Four lift motors stand in notches in a drone's tubular booms. This part seats one motor and its controller inside the boom.

Datum: boom axis and motor axis, with y toward the wing.

- Boom: 48 × 38 mm outside, 1.5 mm wall, in two glued halves. The upper half is missing above z = 2 from y = −35 to 35.
- A 6 × 2 mm carbon strip lies in each lower corner, its inner face about 19 mm out and 10 mm down; at the front motors it starts only at y = 35. Under the rear motors there is also a 10 × 1 mm strip on the boom's floor, and a 6 × 2 mm strip on each side wall, from about z = −4 to 2, its inner face 20 mm out.
- Motor plate: 38 × 66 mm, underside at z = −7, four M3 screws at x = ±14, y = ±28. Screw heads hang 3 mm below it, up to 15.3 mm from the motor axis.
- Controller: 32 × 66 mm, centred on y = 110. It enters from below through a 34 × 122 mm opening in the boom, on a cover 0.3 mm smaller all round, held by two M3 screws at y = 55 and 165.
- Loads: 59 N of thrust, 1.5 N m.
- Motor leads pass inside, and under the rear motors the tail servo's lead does too. 400 a year.

The boom loses half its section at the motor, so the seat must also stiffen the notch. Powder-printed PA12 can follow the boom's inside and step round its carbon strips in one piece.

A 3 mm frame stands at each end of the notch, just beyond the cut, and ties the upper shell to the lower. Each has an 18 mm wide window for the leads.

The plate rests on the floor between them. Holes of 4 mm, 6.5 mm deep, take brass inserts: thrust puts 15 N on each, and torque about 12 N. A recess 6 mm deep clears the motor's screw heads. A groove underneath straddles the floor strip, so one shape serves all four motors.

Toward the wing the part runs on as an open frame round the controller. The 34 × 100 mm window lets it pass with its plugs in, and the frame's ends hold inserts for the cover's two screws.

CAD program (build123d, mm):

```python
"""Motor cradle. Y points to the wing; the frame on that side takes the controller's cover, and passes the controller with its plugs in.

In BOOM_ROWS and STRIPS, y runs aft from midway between the boom's two motors instead, which stand at -380 and 380.
"""

import math
from bisect import bisect
from build123d import *

BOND, THIN_BOND = 0.15, 0.08  # glue lines
SEAM = 0.3  # gap between pieces that come apart
FAR = 4000  # reach of a cutting body
X, Y, Z = Vector(1, 0, 0), Vector(0, 1, 0), Vector(0, 0, 1)
POD_ROWS = [  # y, half width, bottom, top, fullness of the back
    (-586, 2.5, 150.5, 155.5, 2.0), (-570, 18, 141.5, 169, 2.1), (-528, 51, 129, 201, 2.2), (-460, 81, 120, 234, 2.2),
    (-370, 103, 117, 258, 2.2), (-270, 109, 121, 269, 2.2), (-200, 105, 124, 272, 2.2), (-140, 94, 127, 273, 2.2),
    (-95, 82, 130, 276, 2.6), (-20, 66, 138, 276, 3.0), (50, 55, 151, 276, 3.0), (100, 44, 173, 276, 2.7),
    (142, 33, 199, 276, 2.3), (170, 27, 211, 272, 2.2)]
BELLY_FULLNESS = 2.2
POD_WIDEST = 0.46  # height of the widest line, as a share of the depth
DRAFT = 2  # at the parting of formed halves
BOOM_ROWS = [  # y, half width, half height, fullness
    (-502, 2.5, 2.5, 2.0), (-490, 11, 9, 2.4), (-465, 19.5, 15.5, 3.0), (-420, 24, 19, 3.5), (420, 24, 19, 3.5),
    (500, 22.5, 18, 3.3), (600, 18, 15, 2.8), (762, 10, 10, 2.0)]
BOOM_STRAIGHT = 420
BOOM_WALL = 1.5
NOTCH_HALF, NOTCH_Z = 35, 2
MOTOR_Z = -4
MOTOR_PLATE = (38, 66, 3)
PLATE_HOLES = (28, 56)
ESC_FROM_MOTOR = 110
ESC_DOOR = (34, 122)
ESC_WINDOW = 100
ESC_SCREW = 55
ESC_SEAT = -14.2
STRIPS = {  # carbon strips bedded inside the shell: from y, to y, turn of the section, width, thickness
    "longeron": (-345, 560, -0.59, 6, 2), "upper longeron": (-250, 340, 0.59, 6, 2), "notch strip": (230, 530, -0.06, 6, 2),
    "seam strip": (-340, 228, 0, 12, 0.5), "cone strip": (533, 688, 0, 6, 0.5),
    "crown strip": (BOOM_STRAIGHT, 720, math.pi / 2, 10, 1), "keel strip": (336, 720, -math.pi / 2, 10, 1)}


def faired(rows, at):
    """The sizes at a station on curves that pass through all rows and never overshoot them."""
    rates = [[(q - p) / (b[0] - a[0]) for p, q in zip(a[1:], b[1:])] for a, b in zip(rows, rows[1:])]
    inner = [[2 * p * q / (p + q) if p * q > 0 else 0 for p, q in zip(a, b)] for a, b in zip(rates, rates[1:])]
    slopes = [[2 * p - q for p, q in zip(rates[0], inner[0])], *inner, rates[-1]]
    k = min(max(bisect([r[0] for r in rows], at) - 1, 0), len(rows) - 2)
    h = rows[k + 1][0] - rows[k][0]
    t = (at - rows[k][0]) / h
    return [(1 + 2 * t) * (1 - t) ** 2 * a + t * (1 - t) ** 2 * h * p + t * t * (3 - 2 * t) * b + t * t * (t - 1) * h * q
            for a, b, p, q in zip(rows[k][1:], rows[k + 1][1:], slopes[k], slopes[k + 1])]


def oval(turn, half, bulge, fullness):
    """A point of a half section: along the parting, and away from it."""
    c, s = math.cos(turn), math.sin(turn)
    r = (abs(c) ** fullness + abs(s) ** fullness) ** (-1 / fullness)
    return r * c * (half - math.tan(math.radians(DRAFT)) * bulge * r * s * (1 - r * s)), bulge * r * s


def pod_point(y, turn):
    """The pod's left side; turn runs from 0 on its back to pi on its belly."""
    width, bottom, top, above = faired(POD_ROWS, y)
    mid = bottom + POD_WIDEST * (top - bottom)
    up, out = oval(turn, top - mid, width, above) if turn < math.pi / 2 else oval(turn, mid - bottom, width, min(above, BELLY_FULLNESS))
    return Vector(out, y, mid + up)


def boom_point(y, turn):
    """The boom's upper side."""
    across, up = oval(turn, *faired(BOOM_ROWS, y))
    return Vector(across, y, up)


def sunk(point, y, turn, wall):
    """The point of the same station that lies one wall under the surface."""
    p = point(y, turn)
    normal = (point(y + 0.01, turn) - point(y - 0.01, turn)).cross(point(y, turn + 0.001) - point(y, turn - 0.001))
    flat = Vector(normal.X, 0, normal.Z)
    outward = math.copysign(1, flat.dot(p - (point(y, 0) + point(y, math.pi)) / 2))
    return p - flat * (outward * wall * normal.length / flat.length ** 2)


def ring(point, y, wall=0.0, half=False):
    """A section of pod or boom, or its half on one side of the parting."""
    away = X if point is pod_point else Z
    spots = [sunk(point, y, math.pi * k / 20, wall) for k in range(21)]
    for k in (0, -1):
        spots[k] -= away * spots[k].dot(away)
    curve = lambda points: Edge.make_spline(points, parameters=list(range(21)))
    return Wire([curve(spots), Edge.make_line(spots[-1], spots[0]) if half else curve([p - away * (2 * p.dot(away)) for p in spots[::-1]])])


def grid(size):
    return [(i * size[0] / 2, j * size[1] / 2) for j in (-1, 1) for i in (1, -1)]


def slab(x=(-FAR, FAR), y=(-FAR, FAR), z=(-FAR, FAR)):
    """A box between limits; one number stands for plus and minus."""
    spans = [sorted(s) if isinstance(s, tuple) else (-s, s) for s in (x, y, z)]
    return Solid.make_box(*(b - a for a, b in spans), Plane(tuple(a for a, _ in spans)))


def rod(d, start, end, at=(0, 0, 0), along=Z):
    """A cylinder on the line through a point, between two distances from it."""
    return Solid.make_cylinder(d / 2, abs(end - start), Plane(Vector(at) + along * min(start, end), z_dir=along))


def rounded(width, length, radius, place=Location()):
    with BuildSketch() as sketch:
        RectangleRounded(width, length, radius)
    return place * sketch.face()


def through(face, start=-60, end=60):
    return Solid.extrude(Pos(0, 0, start) * face, Z * (end - start))


def cut(*shapes):
    add(list(shapes), mode=Mode.SUBTRACT, clean=False)


def keep(shape):
    add(shape, mode=Mode.INTERSECT, clean=False)


def controller_door(y, grow=0.0):
    return rounded(ESC_DOOR[0] + 2 * grow, ESC_DOOR[1] + 2 * grow, 7 + grow, Pos(0, y))


def strip_corners(y, turn, width, thickness):
    """The section of a strip whose edges lie on the inside of the boom: its bedded face, then its free face."""
    def bed(angle):
        spot = sunk(boom_point, y, abs(angle), BOOM_WALL + (BOND if turn else THIN_BOND))
        return Vector(spot.X, y, math.copysign(spot.Z, angle))

    spread = 0.2
    for _ in range(4):
        spread *= width / (bed(turn + spread) - bed(turn - spread)).length
    a, b = bed(turn - spread), bed(turn + spread)
    inward = (b - a).normalized().cross(Y) * thickness
    return [a, b, b + inward, a + inward]


def boom_length(y0, y1, wall=0.0):
    return Solid.extrude(Face(ring(boom_point, y0, wall)), Y * (y1 - y0))


def boom_room(y0, y1, both_pairs=False):
    """The room for what is lowered between the lower longerons and lies on them, and under the upper pair too."""
    (side, knee), (foot, heel) = ((p.X - BOND, p.Z) for p in strip_corners(0, *STRIPS["longeron"][2:])[2:])
    above = [(side, -knee), (foot, -heel), (foot, 30), (30, 30)] if both_pairs else [(side, NOTCH_Z + SEAM), (30, NOTCH_Z + SEAM)]
    edge = [(30, -30), (foot, -30), (foot, heel), (side, knee), *above]
    beside = [Solid.extrude(Face(Wire.make_polygon([(s * x, y0, z) for x, z in edge])), Y * (y1 - y0)) for s in (1, -1)]
    return boom_length(y0, y1, BOOM_WALL + BOND).cut(*beside)


seat, bay = MOTOR_Z - MOTOR_PLATE[2], Pos(0, ESC_FROM_MOTOR)
keel = strip_corners(0, *STRIPS["keel strip"][2:])[2]
with BuildPart() as cradle:
    add([slab(30, NOTCH_HALF + 3, 30), slab(30, (0, ESC_FROM_MOTOR + ESC_DOOR[1] / 2 + 5), (-30, -5))])
    keep(boom_room(-50, 200))
    cut(slab(30, NOTCH_HALF, (seat, 30)), slab(9, NOTCH_HALF + 8, (-15, 6)), slab(16, 22, (-13, 0)))
    cut(slab(ESC_DOOR[0] / 2, (NOTCH_HALF + 3, 200), (ESC_SEAT + 6, 0)), slab(keel.X + SEAM, NOTCH_HALF + 11, (-30, keel.Z + BOND)))
    cut(*(rod(4, seat - 6.5, seat, (x, y, 0)) for x, y in grid(PLATE_HOLES)))
    cut(through(controller_door(ESC_FROM_MOTOR), end=ESC_SEAT))
    cut(bay * slab(ESC_DOOR[0] / 2, ESC_WINDOW / 2, 30), bay * slab(30, ESC_WINDOW / 2, (-30, -11)), bay * slab(30, ESC_DOOR[1] / 2 - 2, (-30, ESC_SEAT)))
    cut(*(bay * rod(4, -30, 0, (0, s * ESC_SCREW, 0)) for s in (1, -1)))

result = cradle.part
```
